This shell is the frame of a micro servo: it seats motor, lower output bearing and potentiometer between two covers. Datum: servo base, case middle.

- Covers meet it at z 5.9 (24 × 11.6 mm) and 16.9 (11.6 mm wide); the upper one is 9.6 × 22 mm inside, with a 2.75 mm screw column in each corner of the case. The lower one's lips, 0.4 wide and 0.5 high, are centred on x ±5 (17 long) and y −11.2 (4.9 long). Four 1.2 mm screws pass at x ±4.35, y ±10.55.
- Motor, y −5.4: 10 mm can, flats 8 mm apart across x, 12 long, front face z 15.4, nose 3.8 × 0.8.
- Bush, y 6: 4 × 2 mm, top z 16.5, side load 55 N.
- Gear pin, y 0.3: 1 mm, foot at z 15.55. Its lowest wheel, A, radius 4.79, starts at z 16.75.
- Gear B, y 6: underside z 17.85, borne by this shell. It runs on the output's 1.48 mm shaft, which passes through the bush to the potentiometer.
- Potentiometer, y 6: 9 mm, z 10.7 to 13.7, tail 7 mm wide reaching 4.4 toward the motor.
- Board: top z 3.1, 1 mm holes at x ±3.2, y 0.1; it is pushed when the lead is plugged in. Its socket, 6 mm wide, reaches up to z 6.8 and out to y 11.25.
- Lead collar: 7.3 × 4.2 mm, centre z 4.95, seated from y 11.4.
- 200,000 yearly.

Motor, pin and bush positions set the gear meshes, so their three seats sit in one 1.1 mm deck and are formed by the same mould half. PA6-GF30, moulded, does this in one piece.

The bush is longer than the deck is thick. A 6.2 mm boss below carries the rest of its 3.96 mm hole and leaves a 0.8 mm floor for it to be pressed against.

The motor's nose pilots in a 3.85 mm hole. Its pocket has 0.1 to 0.2 mm of room all round, and four short ribs just touch the flats, so the can is clocked without being gripped by a drafted wall. The pin's foot slips into a 1.01 mm hole.

Two posts reach down to the board and end in eight-sided pegs, 1.1 mm over the corners. These crush into the 1 mm holes and take the plugging force, so the solder doesn't. The long screw holes are cored half way from each end, which halves the core pins' length. The end wall is cut for the upper part of the collar.

The part in CadQuery (millimetres):

```python
"""Middle case."""

import math
import cadquery as cq

LENGTH = 24
WIDTH = 11.6
CORNER_R = 1.2
DRAFT = 0.6
LOW_SEAM = 5.9
TOP_SEAM = 16.9
COLUMN = 2.75
WALL = 1
GEAR_DECK = 16.5
DECK_T = 1.1
LEAD_IN, EDGE_BREAK = 0.3, 0.15  # chamfers, the second where the wall bears no more
PLAY, SHELL_PLAY, RIM_PLAY, CLEAR = 0.05, 0.08, 0.02, 0.15  # in a pilot, at the lower seam, at the upper seam, round what mustn't touch
RIM_W, RIM_H, RIM_GAP, LIP_W, LIP_H, LIP_L = 0.8, 0.6, 7, 0.4, 0.5, 17  # stepped joints between the shells
SCREW_HOLE = 1.3
SCREW_INSET, LONG_COLUMN = 1.45, 2.9  # the middle case's columns are thicker, so that they fill round their long core pins
SCREW_GRID = (WIDTH - 2 * SCREW_INSET, LENGTH - 2 * SCREW_INSET, 2, 2)
MODULE = 0.3
STAGES = [(7, 31, 0.55), (8, 30, 0.5), (9, 29, 0.5), (8, 30, 0.5)]
FACES, WHEEL_GAP = (0.8, 0.8, 1.2, 2.4), 0.3  # wheels A, B, C and the output wheel
END_PLAY = 0.05
WHEEL_CLEAR = 0.25
A_Z, B_Z = (GEAR_DECK + WHEEL_CLEAR + WHEEL_GAP * k + sum(FACES[:k]) for k in range(2))
PIN_D = 1
PIN_Z = 15.55
PIN_ROOM = 0.3  # below the foot of the gear pin, which is sold up to 0.25 over length
PIN_SEAT = PIN_D + 0.01
THRUST_D = 2.4
OUT_Y, CENTRES = 6, MODULE * sum(STAGES[0][:2]) / 2
PIN_Y = OUT_Y - CENTRES
MOTOR_Y = PIN_Y - CENTRES
BUSH_BORE, BUSH_D, BUSH_L, BUSH_TIGHT, BUSH_BOSS, BUSH_FLOOR = 1.5, 4, 2, 0.04, 6.2, 0.8  # ISO 2795 sintered bush, pressed into the gear deck
BUSH_Z = GEAR_DECK - BUSH_L
MOTOR_D = 10
MOTOR_FLATS = 8
MOTOR_L = 12
MOTOR_NOSE = (3.8, 0.8)
MOTOR_GAP = 0.3  # between the motor's cap and the board, for the scatter of the motor's length
MOTOR_EDGE = 0.4  # radius of the can's front edge and of its pocket's floor
MOTOR_RIB_R, MOTOR_RIB_L, MOTOR_RIB_PITCH = 0.4, 4, 4  # ribs that clock the motor by its flats
POT_D, POT_H, POT_TAIL, POT_PLAY = 9, 3, (7, 4.4), 0.1
DECK_UNDER = GEAR_DECK - DECK_T
POT_TOP = BUSH_Z - BUSH_FLOOR
POT_Z = POT_TOP - POT_H
BOARD_TOP = DECK_UNDER - MOTOR_L - MOTOR_GAP
POST_X, POST_Y, POST = 3.55, 0.1, (2.1, 1.2)  # two posts of the middle case carry the board
PEG_HOLE, PEG_TIGHT, PEG_L = 1, 0.1, 1.8  # their eight-sided pegs enter it before the leads do, crush at the corners, and take the push on the plug
PEGS = [(x, POST_Y) for x in (-3.2, 3.2)]
SOCKET_W = 6
SOCKET_H = 3.7
SOCKET_PLAY = 0.1
SEAT_Y, SEAT_TIGHT = 11.4, 0.1  # the lead's collar is squeezed into a seat in the end wall, outside the screws
COLLAR_W = 7.3
COLLAR_H = 4.2
COLLAR_T = 1.9
LEAN = math.tan(math.radians(DRAFT))


def level(z, y=0):
    return cq.Workplane("XY", origin=(0, y, z))


def drafted(plan, start, end, x=0, y=0):
    """A symmetric plan drawn from one height to another, narrowing by the draft."""
    plane = cq.Plane((x, y, start), (1, 0, 0), (0, 0, end - start))
    return cq.Workplane(plane).placeSketch(plan).extrude(abs(end - start), taper=DRAFT)


def drafted_disc(r, start, end, y):
    """A disc drawn upwards from one height to another, narrowing by the draft."""
    height = end - start
    return cq.Workplane(obj=cq.Solid.makeCone(r, r - height * LEAN, height, cq.Vector(0, y, start)))


def wheel_r(stage):
    _, count, shift = STAGES[stage]
    return MODULE * (count / 2 - shift + 1)


def lead_in(d, y, z, way, size=LEAD_IN):
    """The chamfer at the mouth of a hole at height z that runs up (way = 1) or down (-1)."""
    return cq.Solid.makeCone(d / 2 + size, d / 2, size, cq.Vector(0, y, z), cq.Vector(0, 0, way))


def screw_holes(z, way):
    """Each screw hole is cored half way from either end."""
    length = (TOP_SEAM - LOW_SEAM) / 2
    hole = cq.Solid.makeCone(
        SCREW_HOLE / 2 + length * LEAN, SCREW_HOLE / 2, length, cq.Vector(0, 0, z), cq.Vector(0, 0, way)
    )
    return cq.Workplane("XY").rarray(*SCREW_GRID).eachpoint(lambda loc: hole.moved(loc), True)


def rounded(width, length, corner):
    return cq.Sketch().rect(width, length).vertices().fillet(corner).reset()


def room_plan(column=COLUMN):
    """The room inside each shell: the walls' inner line, round the four screw columns."""
    wall_x, wall_y = WIDTH / 2 - WALL, LENGTH / 2 - WALL
    x, y = WIDTH / 2 - column, LENGTH / 2 - column
    points = [
        (wall_x, -y), (wall_x, y), (x, y), (x, wall_y), (-x, wall_y), (-x, y),
        (-wall_x, y), (-wall_x, -y), (-x, -y), (-x, -wall_y), (x, -wall_y), (x, -y),
        (wall_x, -y),
    ]
    inner = cq.selectors.BoxSelector((-x - 0.1, -y - 0.1, -1), (x + 0.1, y + 0.1, 1))
    return (
        cq.Sketch()
        .polygon(points)
        .vertices(-inner)
        .fillet(0.4)
        .reset()
        .vertices(inner)
        .fillet(1)
        .reset()
    )


def room(mouth, floor, column=COLUMN):
    """A shell's hollow, from its open end to its rounded floor"""
    return drafted(room_plan(column), mouth, floor).faces(">Z").edges().fillet(WALL / 4)


def motor_plan(play=0):
    return (
        cq.Sketch()
        .circle(MOTOR_D / 2 + play)
        .rect(MOTOR_FLATS + 2 * play, 2 * MOTOR_D, mode="i")
    )


def lips(play=0):
    """The lips of the bottom cover, on the inner half of three walls."""
    x = (WIDTH - 2 * WALL + LIP_W) / 2
    sides = (
        level(LOW_SEAM)
        .pushPoints([(-x, 0), (x, 0)])
        .rect(LIP_W + 2 * play, LIP_L + 2 * play)
        .extrude(LIP_H + play)
    )
    end = (
        level(LOW_SEAM, WALL - LENGTH / 2 - LIP_W / 2)
        .rect(WIDTH - 2 * COLUMN - 1.2 + 2 * play, LIP_W + 2 * play)
        .extrude(LIP_H + play)
    )
    return sides.union(end)


def collar_seat():
    """The socket's window and the seat of the lead's collar, shared by the middle case and the bottom cover"""
    z, height = BOARD_TOP + SOCKET_H / 2, COLLAR_H - SEAT_TIGHT
    seat = level(z, SEAT_Y).box(COLLAR_W, COLLAR_T, height, centered=(True, False, True))
    window = level(z, SEAT_Y - COLUMN).box(
        SOCKET_W + 2 * SOCKET_PLAY, COLUMN, height, centered=(True, False, True)
    )
    return seat.union(window)


def middle_skin():
    thrust_z = A_Z - END_PLAY
    skin = drafted(rounded(WIDTH, LENGTH, CORNER_R), LOW_SEAM, TOP_SEAM).cut(screw_holes(TOP_SEAM, -1))
    # rim that locates the top case
    rim = (
        level(TOP_SEAM)
        .placeSketch(room_plan().wires().offset(-RIM_PLAY, mode="i"))
        .extrude(RIM_H)
        .faces(">Z")
        .edges()
        .chamfer(LEAD_IN)
        .cut(level(TOP_SEAM, PIN_Y).rect(WIDTH, RIM_GAP).extrude(RIM_H))
    )
    # the gear deck lies a step below the seam
    step = TOP_SEAM + RIM_H - GEAR_DECK
    skin = (
        skin.union(rim)
        .cut(
            level(GEAR_DECK)
            .placeSketch(room_plan().wires().offset(-RIM_PLAY - RIM_W, mode="i"))
            .extrude(step)
        )
        .cut(level(GEAR_DECK, PIN_Y).circle(wheel_r(0) + CLEAR + PLAY).extrude(step))
    )
    # a horseshoe, clear of wheel A, bears gear B
    horseshoe = (
        level(GEAR_DECK, OUT_Y)
        .circle(BUSH_BOSS / 2)
        .circle(BUSH_D / 2 + LEAD_IN)
        .extrude(B_Z - 2 * END_PLAY - GEAR_DECK)
        .intersect(
            level(GEAR_DECK - 1, PIN_Y + wheel_r(0)).box(WIDTH, LENGTH, 5, centered=(True, False, False))
        )
    )
    # one mould half forms the seats of motor, bush and pin
    skin = (
        skin.union(horseshoe)
        .cut(level(GEAR_DECK, MOTOR_Y).circle((MOTOR_NOSE[0] + PLAY) / 2).extrude(LEAD_IN - DECK_T))
        .cut(level(GEAR_DECK, OUT_Y).circle((BUSH_D - BUSH_TIGHT) / 2).extrude(-BUSH_L))
        .cut(lead_in(BUSH_D - BUSH_TIGHT, OUT_Y, GEAR_DECK, -1))
        .union(level(GEAR_DECK, PIN_Y).circle(THRUST_D / 2).extrude(thrust_z - GEAR_DECK))
        .cut(lead_in(PIN_SEAT, PIN_Y, thrust_z, -1, EDGE_BREAK))
    )
    # the hole for the pin's foot goes down into the wall between motor and potentiometer
    foot = (
        level(thrust_z, PIN_Y)
        .circle(PIN_SEAT / 2)
        .extrude(PIN_Z - PIN_ROOM - thrust_z)
        .faces("<Z")
        .edges()
        .chamfer(EDGE_BREAK)
    )
    return skin.cut(foot)


mouth, bulkhead = LOW_SEAM + LIP_H + 0.6, OUT_Y - POT_TAIL[1] - 2 * CLEAR
hollow = room(LOW_SEAM, POT_Z, LONG_COLUMN)

# the motor is walled in nearly to the seam
motor_end = drafted(cq.Sketch().rect(2 * WIDTH, LENGTH), POT_Z, mouth, y=bulkhead - LENGTH / 2)
case = middle_skin().cut(hollow.cut(motor_end))

# motor's pocket
play = CLEAR + PLAY
pocket = (
    drafted(cq.Sketch().rect(MOTOR_FLATS + 2 * play, 2 * MOTOR_D), mouth, DECK_UNDER, y=MOTOR_Y)
    .intersect(drafted_disc(MOTOR_D / 2 + play, mouth, DECK_UNDER, MOTOR_Y))
    .faces(">Z")
    .edges()
    .fillet(MOTOR_EDGE)
)
case = case.cut(pocket)

# the pocket's lead-in runs out at the screw columns
pocket_mouth = (
    level(mouth, MOTOR_Y)
    .placeSketch(
        motor_plan(play + LEAD_IN),
        motor_plan(play - LEAD_IN).moved(cq.Location(cq.Vector(0, 0, 2 * LEAD_IN))),
    )
    .loft()
    .intersect(hollow)
)
case = case.cut(pocket_mouth).cut(lead_in(MOTOR_NOSE[0] + PLAY, MOTOR_Y, DECK_UNDER, 1))

rib = (
    cq.Workplane("XZ")
    .polyline([
        (0, 0),
        (MOTOR_RIB_R, 0),
        (MOTOR_RIB_R, -MOTOR_RIB_L),
        (MOTOR_RIB_R / 4, -MOTOR_RIB_L - 1),
        (0, -MOTOR_RIB_L - 1),
    ])
    .close()
    .revolve(360, (0, 0, 0), (0, 1, 0))
    .val()
)
case = case.union(
    level(DECK_UNDER, MOTOR_Y)
    .rarray(MOTOR_FLATS + 2 * MOTOR_RIB_R, MOTOR_RIB_PITCH, 2, 2)
    .eachpoint(lambda loc: rib.moved(loc), True)
)

# the potentiometer's pocket; it lies against the boss of the bush
tail_w, tail_l = POT_TAIL[0] + 2 * POT_PLAY, POT_TAIL[1] + POT_PLAY
pot = (
    drafted_disc(POT_D / 2 + POT_PLAY, POT_Z, DECK_UNDER, OUT_Y)
    .union(drafted(cq.Sketch().rect(tail_w, tail_l), POT_Z, DECK_UNDER, y=OUT_Y - tail_l / 2))
    .cut(level(POT_TOP, OUT_Y).circle(BUSH_BOSS / 2).extrude(DECK_UNDER - POT_TOP))
    .union(level(POT_TOP, OUT_Y).circle(BUSH_BORE / 2 + LEAD_IN).extrude(BUSH_FLOOR))
)
case = case.cut(pot)

for x in (-POST_X, POST_X):
    case = case.union(drafted(rounded(*POST, LEAD_IN), mouth, BOARD_TOP, x, POST_Y))
pegs = (
    level(BOARD_TOP)
    .pushPoints(PEGS)
    .polygon(8, PEG_HOLE + PEG_TIGHT)
    .extrude(-PEG_L)
    .faces("<Z")
    .edges()
    .chamfer(LEAD_IN)
)
case = (
    case.union(pegs)
    .cut(screw_holes(LOW_SEAM, 1))
    .cut(lips(SHELL_PLAY))
    .cut(collar_seat())
)

result = case
```
